We need the fixed half of a drone arm's folding joint. Measure from the aircraft's centre along the arm's axis.

A split clamp, bore 40 mm, holds it from 232 to 296 mm; a 5 mm dowel from below at 240 mm must alone set its place. The arm hinges 90° upward on a 6 mm pin at 362 mm, 16.5 mm above the axis, in a bush 8 mm outside and 14 mm long. The arm's two cheeks stand 14.4 mm apart, 25 mm over all, and its end face meets this part at 368.5 mm. A sleeve with an M54 × 1.5 thread, 12 mm long from 341 mm, draws the faces together; beyond the thread its bore is relieved to 54.6 mm as far as 357 mm, and is 52.2 mm from there. A 6 mm pin, 12 mm beyond the hinge, locks the raised arm.

Two 6 mm leads and a 3 mm one, and in one arm of the six a 2 mm coaxial lead, pass through in a braided sleeve and must survive folding, when a loop in the body pays out 35 mm. Thrust is 230 N upward at 1,075 mm. Outdoor use; 360 a year.

The seat, thread and guide must share one axis, so the part is turned from 7075 bar and the knuckle is then milled.

The weakest plain section is the seat, 40 mm outside and 34 mm inside. At the clamp's outer face the moment is 230 × 0.779 = 179 N m, which over 3,003 mm³ gives 60 MPa. The seat is 64.4 mm long, so both shoulders stand 0.2 mm clear of the clamp and only the dowel places the root.

A tongue 14 mm wide takes the bush and leaves 0.2 mm to each cheek. It starts 10 mm above the axis. Below it a rounded mouth, 26.4 mm wide, lets the leads leave under the hinge. The wall beside the tongue, 7 mm behind the pin, stops the raised arm.

The raised arm's axis stands at 378.5 mm but the tongue reaches 380.5 mm, so the leads bend round the tongue's lower front edge and slide on it. A sharp edge would chafe them, so this one is rounded to 5 mm, which still leaves 3.4 mm round the locking pin's hole. The mouth's other edges are broken 0.5 mm by hand after milling; the model leaves these small breaks out.

The external thread runs from 343 to 355 mm. Ahead of it a 52.1 mm guide centres the sleeve. A 64 mm ring stands behind the thread, 1 mm from the closed sleeve.

CAD program (CadQuery, mm):

```python
"""Root. x runs outward along the arm's axis from the ring's inner face, 318 mm from the aircraft's centre; z is up. The leads leave by the mouth under the tongue; the wall beside the tongue stops the raised arm."""

import cadquery as cq

ARM_D = 40
CLAMP_X = 264
CLAMP_L = 64
DOWEL_D = 5
DOWEL_X = 24
DOWEL_PRESS = 0.02
RING_X, RING_L, RING_D = 318, 22, 64
ROOT_FROM, ROOT_NECK, ROOT_BORE = 226, 44, 34
ROOT_SEAT_L = CLAMP_L + 0.4  # the dowel places the root, and both shoulders stand clear of the clamp
HINGE_X = 362
HINGE_Z = 16.5
BUSH_D = 8
THREAD_D, THREAD_FROM, THREAD_TO, COLLAR_D = 54, 343, 355, 52.2
GUIDE_D, SPLIT = COLLAR_D - 0.1, 6.5  # the faces meet so far beyond the hinge
TONGUE_W = 14
TONGUE_L = 18.5
TONGUE_Z = 10
TONGUE_R = 5  # with the arm raised, the leads bend round the tongue's lower front edge
KNUCKLE_R = 7
MOUTH_W, MOUTH_R, MOUTH_BACK, ROOT_BROW = 26.4, 6.5, 12, 11.5
STOW_R = 12  # with the arm upright, a strut's ball-lock pin goes through cheeks and tongue so far from the hinge
PLUG_BORE = 30
STRUT_PIN = 6
root_seat, root_hinge, root_thread = (CLAMP_X - ROOT_SEAT_L / 2 - RING_X, CLAMP_X + ROOT_SEAT_L / 2 - RING_X), HINGE_X - RING_X, (THREAD_FROM - RING_X, THREAD_TO - RING_X)
ROOT = [(ROOT_NECK, ROOT_FROM - RING_X, 1), (ROOT_NECK, root_seat[0]), (ARM_D, root_seat[0]), (ARM_D, root_seat[1]), (ROOT_NECK, root_seat[1]), (ROOT_NECK, 0), (RING_D, 0, 1.5), (RING_D, RING_L, 1.5),
        (THREAD_D - 2.4, RING_L), (THREAD_D - 2.4, root_thread[0]), (THREAD_D, root_thread[0]), (THREAD_D, root_thread[1] - 1), (GUIDE_D, root_thread[1]), (GUIDE_D, root_hinge + TONGUE_L, 1),
        (0, root_hinge + TONGUE_L), (0, root_hinge - MOUTH_BACK), (ROOT_BORE, root_hinge - MOUTH_BACK), (ROOT_BORE, ROOT_FROM - RING_X, 1)]


def chamfered(rows):
    """The corners (place, radius) of a half section, with its chamfers cut."""
    points, out = [cq.Vector(row[1], row[0] / 2) for row in rows], []
    for k, row in enumerate(rows):
        near = (points[k - 1], points[(k + 1) % len(rows)])
        out += [points[k] + (p - points[k]).normalized() * row[2] for p in near] if len(row) > 2 else [points[k]]
    return [(p.x, p.y) for p in out]


def block(xs, ys, zs):
    return cq.Workplane(origin=(min(xs), min(ys), min(zs))).box(*(abs(b - a) for a, b in (xs, ys, zs)), centered=False)


def cross_hole(d, x, z=0, length=100):
    """A hole along y."""
    return cq.Workplane("XZ").center(x, z).circle(d / 2).extrude(length / 2, both=True)


wall, tip, low = root_hinge - KNUCKLE_R, root_hinge + TONGUE_L, -PLUG_BORE / 2
root = cq.Workplane("XY").polyline(chamfered(ROOT)).close().revolve(360, (0, 0, 0), (1, 0, 0))
root = root.cut(block((root_hinge + SPLIT, tip), (-RING_D, RING_D), (-RING_D, TONGUE_Z)))
for side in (1, -1):
    root = (
        root.cut(block((root_hinge + SPLIT, tip), (side * TONGUE_W / 2, side * RING_D), (0, RING_D)))
        .cut(block((wall, tip), (side * TONGUE_W / 2, side * RING_D), (ROOT_BROW, RING_D)))
        .cut(block((wall, tip), (side * TONGUE_W / 2, side * MOUTH_W / 2), (0, RING_D)))
    )
mouth = block((root_hinge - MOUTH_BACK, tip), (-MOUTH_W / 2, MOUTH_W / 2), (low, TONGUE_Z)).edges("|X").fillet(MOUTH_R)
root = root.cut(mouth)
root = root.faces(">X").edges("|Y").fillet(TONGUE_R)  # the mouth's other edges are broken 0.5 by hand
root = root.cut(cross_hole(BUSH_D, root_hinge, HINGE_Z)).cut(cross_hole(STRUT_PIN + 0.1, root_hinge + STOW_R, HINGE_Z))
dowel = cq.Workplane(origin=(CLAMP_X - DOWEL_X - RING_X, 0, 0)).circle((DOWEL_D - DOWEL_PRESS) / 2).extrude(-ARM_D)

result = root.cut(dowel)
```
